This is the case of a heated bench unit, 3,000 a year. Datum: heater axis at bench level; y runs back, z up.

- Floor: 1.2 mm plate at z 6, radius 73.4 behind, nose 94.9 in front; 2.9 mm screws at x, y = ±41. Its back, 62 wide and up to z 36, carries connectors across 48 mm.
- Deck ring: seat at z 57.5, skirt 106 across, collar 131 across outside; 2.9 mm screws at radius 58 (90, 210, 330°).
- Lid: opens 100° on a 2.5 x 72 pin at y 71, z 61.2; knuckles 48 wide; 6 x 3 rubber pads at x ±7.5, tops at z 57.8; a coil spring, 5 across, round the pin at x 0.
- Latch: runners 20.8 wide, 4.3 long, 1.8 thick, underside at z 55.6, front at y -61.4; slides back 2.5 against a 6 mm spring.
- Panel: two 30 x 10 displays and five keys, 7 high, on a board held by four 2.2 x 6.5 screws, facing a standing user.

Spills and ethanol run over it.

An egg-shaped case gives the panel a nose in front and wraps closely round the heater. It is injection moulded in flame-retardant PC-ABS with 2.5 mm walls. The pillars for the floor's screws are cored to avoid sinks; the four bosses for the panel screws are moulded solid, so the facet may sink a little over them, under the film.

The front is cut by a facet at 51.5°, with a shallow recess for the panel film. The panel screws' pilots lie square to that slope, so they are drilled after moulding.

A dam, 1.5 mm thick and 4 mm high, stands inside the deck's collar. It centres the deck and turns liquid back. The latch's pocket has a floor that drains forward onto the shoulder, and its end walls stop the runners.

At the back, two lugs carry the hinge pin. One hole is 2.55 mm, so the pin slides through; the other is 2.45 mm and grips its end. The connector opening is 56 mm wide at the foot, narrower than the floor's upturned back, which closes it from inside.

The part in build123d (millimetres):

```python
"""Shell."""

import functools
import math
from build123d import *

WALL = 2.5
RIM_Z = 6
FLANGE_Z = 57.5
COLLAR_Z = 64
NOSE_ANGLE = 55  # where the nose's arc meets the flanks
SKIN = [(76.5, 98, RIM_Z, 0), (72, 93, 44.5, 3), (70, 90.5, 49.5, 1.5), (64.5, 61.5, 57, 1)]
ROOM = [(74.1, 95.6, RIM_Z - 1, 0), (69.6, 90.6, 43.7, 3), (67.9, 88.5, 47.6, 1.5), (62.5, 59.5, FLANGE_Z - WALL, 0)]
SEAM = Plane(Location((0, 0, 55.5), (0.8, 0, 0)))  # where the deck's collar comes down on the shoulder
FLANGE_BORE, DAM_R, DAM_T, DAM_Z = 53.3, 63.3, 1.5, 61.5  # the dam stands under the collar, centres it and keeps liquid out
TAIL_W, TAIL_Y, TAIL_DRAFT = 78.5, 78.5, 3  # the flat back under the hinge, at the rim
PORT_W, PORT_Z = 56, 33
PILLARS = [(x, y) for x in (-41, 41) for y in (-41, 41)]
PILOT, CLEAR = 2.3, 3.4  # for 2.9 mm tapping screws
SLOPE = 51.5
PANEL = Plane(Location((0, -78.3, 38.3), (SLOPE, 0, 0)))
OVERLAY = [(0, -38.2, 34), (34.4, -5, 3), (33, 13, 2.5), (0, 20.8, 118), (-33, 13, 2.5), (-34.4, -5, 3)]  # corners and their radii
SPACER_T = 0.25
ROW_Y, KEY_X, START_Y = 6, 23, -16.7
KEYS = [(0, START_Y), (-KEY_X, ROW_Y), (KEY_X, ROW_Y), (-KEY_X, -ROW_Y), (KEY_X, -ROW_Y)]
PILLOW_H = 0.3
KEY_PLAY = 0.25
KEY_H = 7
OPENINGS = [((0, 0), 31.2, 23), *((at, 5, 5) for at in KEYS)]  # place, width and height of the holes in the facet
PANEL_DEPTH = KEY_H + KEY_PLAY - PILLOW_H  # from the facet to the board
PANEL_SCREWS = [(-31, 0), (31, 0), (-9, -20.5), (9, -20.5)]
PANEL_PILOT, PANEL_PILOT_DEPTH = 1.75, 5.1
HINGE_Y = 71
HINGE_Z = 61.2
PIN_HOLES = {1: 2.55, -1: 2.45}  # it slides through the right lug until its knurl bites there, and its tip in the left one
KNUCKLES = (-22.5, -7.5, 7.5, 22.5)
LUG_X, LUG_Y, LUG_Z = 24.4, 65, 65  # inner face, front and top of the shell's lugs
CAM_R, CAM_THROW = 2.2, 1.8  # lobes on the inner knuckles, which rub on rubber pads over the second half of the swing
BRAKE_D, BRAKE_H, BRAKE_SQUEEZE = 6, 3, 0.6
BRAKES = [(x, HINGE_Y, HINGE_Z - CAM_R - CAM_THROW + BRAKE_SQUEEZE - BRAKE_H) for x in KNUCKLES[1:3]]
CATCH_W = 23
COIL_WIRE = 0.8
COIL_R = 2.1
LATCH_AT = Vector(0, -62.4, 55.6)
LATCH_W = 15.8
LATCH_T = 1.8
LATCH_TRAVEL, SLIDE_PLAY = 2.5, 0.1
SPRING_D = 6
SPRING_L = 6
SEAT_Y = LATCH_AT.Y + LATCH_T + SPRING_L
RUNNER_X = (5, 10.4)
RUNNER_Y = (1, LATCH_T + SPRING_L - LATCH_TRAVEL)
DECK_SCREWS = [(58 * math.cos(a), 58 * math.sin(a)) for a in map(math.radians, (90, 210, 330))]
BASE_T = 1.2
FLOOR_Z = RIM_Z + BASE_T
UP = (Align.CENTER, Align.CENTER, Align.MIN)


def level(z):
    return Plane.XY.offset(z)


def rounded(corners):
    """A face from corners (x, y, radius)."""
    with BuildSketch() as face:
        with BuildLine():
            FilletPolyline([c[:2] for c in corners], radius=[c[2] for c in corners], close=True)
        make_face()
    return face.sketch


def turned(*profile):
    """A body of revolution about z from points (r, z)."""
    with BuildPart() as body:
        with BuildSketch(Plane.XZ):
            Polygon(*profile, align=None)
        revolve(axis=Axis.Z)
    return body.part


def drafted(plane, width, length, height, radius=0, draft=1):
    """A block that narrows as it rises from the plane."""
    with BuildPart() as block:
        with BuildSketch(plane):
            RectangleRounded(width, length, radius) if radius else Rectangle(width, length)
        extrude(amount=height, taper=draft)
    return block.part


def egg(half, front):
    """The plan: a half circle behind, two flanks and a nose in front, all tangent."""
    sin, cos = math.sin(math.radians(NOSE_ANGLE)), math.cos(math.radians(NOSE_ANGLE))
    step = (front - half) / (sin + cos - 1)
    flank = half + step * sin
    x, y = (flank - step) * sin, -flank * cos
    back = Edge.make_three_point_arc((half, 0), (0, half), (-half, 0))
    left = Edge.make_tangent_arc((-half, 0), (0, -1), (-x, y))
    right = Edge.make_tangent_arc((half, 0), (0, -1), (x, y))
    return Wire([back, left, Edge.make_three_point_arc((-x, y), (0, -front), (x, y)), right])


def hull(rows):
    return Solid.make_loft([Location((0, 0, z), (tilt, 0, 0)) * egg(half, front) for half, front, z, tilt in rows], ruled=True)


def tail(inset, bottom, top):
    """The flat-backed body under the hinge."""
    inset += (bottom - RIM_Z) * math.tan(math.radians(TAIL_DRAFT))
    return drafted(Plane((0, TAIL_Y - 15, bottom)), TAIL_W - 2 * inset, 30 - 2 * inset, top - bottom, 6.5 - inset, TAIL_DRAFT)


def lugs(inset, bottom):
    """The two hinge lugs, which carry on the tail's corners."""
    with BuildPart() as pair:
        add(tail(inset, bottom, LUG_Z - 0.7 * inset))
        add(drafted(Plane((LUG_X + 10, LUG_Y + 10, bottom)), 20 - 2 * inset, 20 - 2 * inset, 20), mode=Mode.INTERSECT)
        mirror(about=Plane.YZ)
    return pair.part


@functools.cache
def shell_skin():
    with BuildPart() as skin:
        add(hull(SKIN))
        fillet([e for e in skin.edges() if 35 < e.bounding_box().min.Z < 53 and e.length > 30], 3)
        split(bisect_by=PANEL, keep=Keep.BOTTOM)
        fillet(skin.faces().filter_by(PANEL)[0].edges(), 4)
    return skin.part


def inside(grow=0):
    """The room in the shell, without its bosses; if grown, it ends within the wall."""
    wall = WALL - grow
    ceiling = FLANGE_Z - wall
    with BuildPart() as room:
        add(hull([(half + grow, front + grow, z + 0.8 * grow, tilt) for half, front, z, tilt in ROOM]))
        split(bisect_by=SEAM.offset(-wall), keep=Keep.BOTTOM)
        add(turned((0, 50), (DAM_R - wall + 0.5, 50), (DAM_R - wall, ceiling), (0, ceiling)))
        split(bisect_by=PANEL.offset(-wall), keep=Keep.BOTTOM)
        add(tail(wall, RIM_Z - 1, ceiling))
        add(lugs(wall, ceiling - 1))
    return room.part


def latch_pocket():
    """The runners' bed, whose ends stop them, the tab's way out, and a gutter that drains it all onto the shoulder."""
    floor, front = LATCH_AT.Z - SLIDE_PLAY, LATCH_AT.Y + RUNNER_Y[0]
    with BuildPart() as pocket:
        add(drafted(Plane((0, (front + SEAT_Y) / 2, floor)), 2 * RUNNER_X[1] + 0.4, SEAT_Y - front, 8, draft=-0.6))
        add(drafted(Plane((0, LATCH_AT.Y, floor)), LATCH_W + 0.6, 8, 8, draft=-0.6))
        add(drafted(Plane((0, LATCH_AT.Y, FLANGE_Z)), 2 * RUNNER_X[1] + 0.8, 8, 8, draft=-0.6))
        add(drafted(Plane(Location((0, SEAT_Y, floor - 0.5), (3, 0, 0)) * Pos(0, -7.5)), 2 * RUNNER_X[0], 14, 2, draft=-5))
    return pocket.part


def brake_wells():
    with BuildPart() as wells:
        with Locations(BRAKES):
            Cone(BRAKE_D / 2 + 0.1, BRAKE_D / 2 + 0.2, BRAKE_H, align=UP)
    return wells.part


def pillar_cores():
    with BuildPart() as cores:
        with Locations(PILLARS):
            add(turned((0, 18), (1.75, 18), (2.3, FLANGE_Z + 1), (0, FLANGE_Z + 1)))
    return cores.part


def flange_bore():
    return turned((0, 52), (FLANGE_BORE, 52), (FLANGE_BORE + 0.12, COLLAR_Z), (0, COLLAR_Z))


def pin_hole(side):
    return Solid.make_cylinder(PIN_HOLES[side] / 2, 100, Plane((side * LUG_X, HINGE_Y, HINGE_Z), z_dir=(side, 0, 0)))


def port():
    return drafted(Plane((0, TAIL_Y, RIM_Z - 1)), PORT_W, 16, PORT_Z - RIM_Z, draft=3)


def funnel(width, height, radius, low, high, draft=1):
    """A boss square to the facet, whose upper side stands upright so that the mould draws."""
    rise = (high - low) * math.tan(math.radians(SLOPE + draft))
    with BuildPart() as body:
        with BuildSketch(level(low)):
            RectangleRounded(width, height, radius)
        with BuildSketch(Plane((0, rise / 2, high))):
            RectangleRounded(width + 0.3, height + rise, radius)
        loft(ruled=True)
    return body.part


def shell_moulding():
    with BuildPart() as room:
        add(inside())
        with Locations(PILLARS):
            add(turned((0, FLOOR_Z), (3.3, FLOOR_Z), (4, FLANGE_Z), (0, FLANGE_Z)), mode=Mode.SUBTRACT)
        add(drafted(Plane((0, -59, LATCH_AT.Z - 2.8)), CATCH_W + 2, 20, 4, draft=-1), mode=Mode.SUBTRACT)  # floor of the latch's pocket
        with Locations(BRAKES):
            add(turned((0, -1.8), (4.8, -1.8), (5, 2), (0, 2)), mode=Mode.SUBTRACT)
        with Locations(PANEL), Locations(PANEL_SCREWS):
            add(funnel(4.4, 4.4, 2, -PANEL_DEPTH, -WALL + 0.1), mode=Mode.SUBTRACT)
    with BuildPart() as shell:
        add(shell_skin())
        split(bisect_by=SEAM, keep=Keep.BOTTOM)
        add(turned((0, 53), (DAM_R + 0.1, 53), (DAM_R, DAM_Z), (DAM_R - DAM_T, DAM_Z), (DAM_R - DAM_T - 0.1, FLANGE_Z), (0, FLANGE_Z)))
        add(tail(0, RIM_Z, FLANGE_Z))
        add(lugs(0, FLANGE_Z))
        fillet(shell.faces().sort_by(Axis.Z)[-2:].edges(), 0.8)
        add(drafted(Plane((0, SEAT_Y + 1, FLANGE_Z)), 2 * SPRING_D, 4, 5))  # seat of the latch spring
        add(drafted(Plane((0, HINGE_Y, FLANGE_Z)), 6, 4, 1.6))  # saddle that holds the lid spring in line for the pin
        with Locations(AT_HINGE):
            Cylinder(COIL_R + COIL_WIRE / 2 + 0.2, 8, mode=Mode.SUBTRACT)
        add(room.part, mode=Mode.SUBTRACT)
        with BuildSketch(level(LUG_Z)):
            with Locations((-LUG_X - 8, HINGE_Y + 2.5), (LUG_X + 8, HINGE_Y + 2.5)):
                SlotOverall(4.5, 1.2)
        extrude(amount=-0.6, mode=Mode.SUBTRACT)
        add([flange_bore(), latch_pocket(), brake_wells(), pillar_cores(), port(), *map(pin_hole, PIN_HOLES)], mode=Mode.SUBTRACT)
        with Locations(level(FLOOR_Z)), Locations(PILLARS):
            Cone(PILOT / 2 + 0.05, PILOT / 2 - 0.05, 11, align=UP, mode=Mode.SUBTRACT)
        with Locations(level(FLANGE_Z)), Locations(DECK_SCREWS):
            Hole(CLEAR / 2, 4)
        with BuildSketch(PANEL):
            offset(rounded(OVERLAY), 0.2)
        extrude(amount=-SPACER_T, mode=Mode.SUBTRACT)
        with BuildSketch(PANEL):
            for at, width, height in OPENINGS:
                with Locations(at):
                    RectangleRounded(width, height, 0.5)
        extrude(amount=-WALL, mode=Mode.SUBTRACT)
    return shell.part


AT_HINGE = Location((0, HINGE_Y, HINGE_Z), (0, 90, 0))

with BuildPart() as shell:
    add(shell_moulding())
    with Locations(PANEL.offset(-PANEL_DEPTH)), Locations(PANEL_SCREWS):
        Cylinder(PANEL_PILOT / 2, PANEL_PILOT_DEPTH, align=UP, mode=Mode.SUBTRACT)

result = shell.part
```
